This covers one side of a bucket shuttle, over its chains and roller ends. Zero is the shuttle's outer side plane, mid-length, and the top of the deck frame.

- The shuttle is 764 mm long, and its floor's underside is at -311 mm.
- Standoffs with M6 threads end 2 mm inside the outer plane, at x = ±262, z = -273 mm.
- The frame's top has M5 threads at x = ±170 and ±347, 42 mm in.
- Roller tops are at -43 mm.
- A guide bar on round spacers needs M5 fixings at x = -330, 0 and 330, z = -17 mm, on a face 72 mm in. Buckets push it with 130 N.
- Two 40 mm square posts are welded on top, centred 26 mm in. A 4 mm cable enters one at x = 136 or -136, 13.5 mm in.

We need 120 a year.

Wall, top and guide face can be one folded sheet. I use 2 mm DC01, laser-cut, with two bends. The wall runs down to the floor's underside. The top lies on the frame. A 37 mm lip turns down at 72 mm and ends 8 mm above the rollers.

The guide's push acts 18 mm below the top sheet: 130 N x 18 mm = 2.3 N m. Over 100 mm of lip that is about 35 MPa, so the lip needs no brace.

Clinch nuts in the lip take the guide's M5 screws, since 2 mm of sheet is too thin for a good thread. Clearance holes in wall and top match the frame, so the cover lifts off for work on the chains, once the hood is unscrewed from the posts and any cable is drawn out of its post. An 8 mm grommet hole at both x = ±136 mm lets the same part serve either side. The posts are welded on before powder coating.

The model, in build123d:

```python
"""Shuttle cover. Heights count from the plant's floor: the top of the deck frame, zero in the brief, is at z = 763."""

from build123d import *

DOWN = (0, 0, -1)
NEAR = (0, -1, 0)
FAR = (0, 1, 0)
SIDES = (-1, 1)
CLEAR = {3: 3.4, 4: 4.5, 5: 5.5, 6: 6.6, 8: 9, 10: 11, 12: 13}  # ISO 273 clearance holes
SHEET = 2
CLINCH = {3: 4.2, 5: 6.4, 6: 8.7, 8: 10.5}  # holes for clinch nuts in sheet
LEAD_HOLE = 8
FRAME_Y = 17
COVER_Z = 765
COVER_W = 72
LIP_Z = 728
GUIDE_Z = 746
DECK_Z = 455  # top of the shuttle's floor
TUB_T = 3
TUB_Z = DECK_Z - TUB_T
CAR_L = 764
CAR_SCREWS = [(s * 262, 490) for s in SIDES]
CAR_TOP_SCREWS, CAR_GUIDE_SCREWS = [(s * x, 42) for s in SIDES for x in (170, 347)], (-330, 0, 330)
LEAD_X = 136
LEAD_Y = 13.5


def aim(point, way):
    """A place whose z axis points along way."""
    return Plane(origin=point, z_dir=way).location


def pegs(d, points, way, length, mode=Mode.ADD):
    with Locations(*[aim(point, way) for point in points]):
        Cylinder(d / 2, length, align=(Align.CENTER, Align.CENTER, Align.MIN), mode=mode)


def holes(d, points, way, depth):
    pegs(d, points, way, depth, Mode.SUBTRACT)


def folded(plane, points, thickness, radius=None):
    """The section of a folded sheet. The points run along one face; the metal lies to their left."""
    radius = radius or thickness
    face = [Vector(*point) for point in points]
    ways = [(b - a).normalized() for a, b in zip(face, face[1:])]
    lefts = [Vector(-way.Y, way.X) for way in ways]
    shifts = [lefts[0], *[(a + b) / (1 + a.dot(b)) for a, b in zip(lefts, lefts[1:])], lefts[-1]]
    back = [point + shift * thickness for point, shift in zip(face, shifts)]
    with BuildSketch(plane) as section:
        Polygon(*[(p.X, p.Y) for p in face + back[::-1]], align=None)
        for k in range(1, len(face) - 1):
            outside = ways[k - 1].cross(ways[k]).Z > 0
            fillet(section.vertices().sort_by_distance(face[k])[0], radius + thickness * outside)
            fillet(section.vertices().sort_by_distance(back[k])[0], radius + thickness * (not outside))
    return section.sketch


def side_cover(plane, bottom, hem, radius=SHEET):
    """Section of a side cover: wall, top and the lip that carries the guide bar."""
    return folded(plane, [(COVER_W, LIP_Z), (COVER_W, COVER_Z), (0, COVER_Z), (0, bottom)] + [(FRAME_Y, bottom)] * hem, SHEET, radius)


with BuildPart() as cover:
    extrude(side_cover(Plane.YZ, TUB_Z, False), amount=CAR_L / 2, both=True)
    holes(CLEAR[6], [(x, 0, z) for x, z in CAR_SCREWS], FAR, SHEET)
    holes(CLEAR[5], [(x, y, COVER_Z) for x, y in CAR_TOP_SCREWS], DOWN, SHEET)
    holes(CLINCH[5], [(x, COVER_W, GUIDE_Z) for x in CAR_GUIDE_SCREWS], NEAR, SHEET)
    holes(LEAD_HOLE, [(s * LEAD_X, LEAD_Y, COVER_Z) for s in SIDES], DOWN, SHEET)

result = cover.part
```
